- Covers the screws and the gap at a robot arm's joint, flush with the links on both sides, which are 85 mm across.
- Datum: the turning link's shoulder; the other link's shoulder is 33 mm away.
- Under the cover, by distance from the datum: 82 mm across up to 9.5 mm (turning); 80 mm up to 13.5 mm; 81 mm up to 33 mm (not turning).
- Screw heads lie below those surfaces.
- It must turn with the first link and not rub on the other.
- A technician takes it off and refits it by hand, with the arm assembled.
- White, wiped with disinfectant; no load but knocks.
- 800 a year.

With the arm assembled nothing can slide on from the end, so the cover has to open. I make it a split ring that springs on, is held by tape and needs no screw.

It is a strip of white ABS, 1.5 mm thick, laser-cut and rolled hot over a form. Free, it measures 81.8 mm inside. On the 82 mm seat, with 0.1 mm of tape between, it is sprung open by 0.4 mm, while the 81 mm sleeve passes underneath with 0.6 mm clear all round. Outside it then comes to 85.2 mm, 0.1 mm proud of the links, which is less than the cast links themselves vary.

The tape is there because the spring alone doesn't hold the band on the turning link. On the bare seat, opening its slit by π x 0.2 = 0.63 mm takes only 0.63 x 2200 x 9.0 / (3 π x 41.65³) = 0.02 N (modulus in MPa, second moment in mm⁴). That presses it on the seat with about 2 π x 0.02 = 0.1 N, and the friction, some 0.03 N, is less than its weight of 0.13 N. With the joint's axis upright it could slide down onto the other link's shoulder and rub. So a strip of removable double-sided acrylic tape runs all round inside, 6 mm wide and 0.1 mm thick, from 2 to 8 mm from the turning shoulder; the technician renews it at each refit. Between the screws' countersinks some 1000 mm² of it stick to the seat, and at only 0.001 N/mm² they hold 1 N, over seven times the weight.

The strip is 32.1 mm wide, which leaves 0.3 mm at the turning shoulder and 0.6 mm at the other, where there is motion. The slit is 0.5 mm when free and opens to 1.8 mm on the taped seat.

Opening it is safe: even laid flat, the skin would be strained only 0.75 / 41.7 = 1.8 %, and it never has to open that far.

The part in FreeCAD (millimetres):

```python
"""Large band. The turning link's shoulder lies at z = 11.5, the other link's at z = -21.5."""

import math
import FreeCAD as App
import Part
from FreeCAD import Vector

BIG = 42.5  # radius of the large joints
BAND_WALL = 1.5
BAND_SLIT = 0.5
BAND_GRIP = 0.2

skin = 2 * BIG
band = 33
out_edge = 11.5
in_edge = out_edge - band
grip = skin - 2 * BAND_WALL
band_arc = 360 - math.degrees(2 * BAND_SLIT / grip)

# Removable tape, 6 wide and 0.1 thick, is stuck inside from z = 3.5 to 9.5; it is bought and not drawn
low = in_edge + 0.6
high = out_edge - 0.3
base = Vector(0, 0, low)
outside = Part.makeCylinder((skin - BAND_GRIP) / 2, high - low, base, Vector(0, 0, 1), band_arc)
bore = Part.makeCylinder((grip - BAND_GRIP) / 2, high - low, base)

result = outside.cut(bore)
Part.show(result)
```
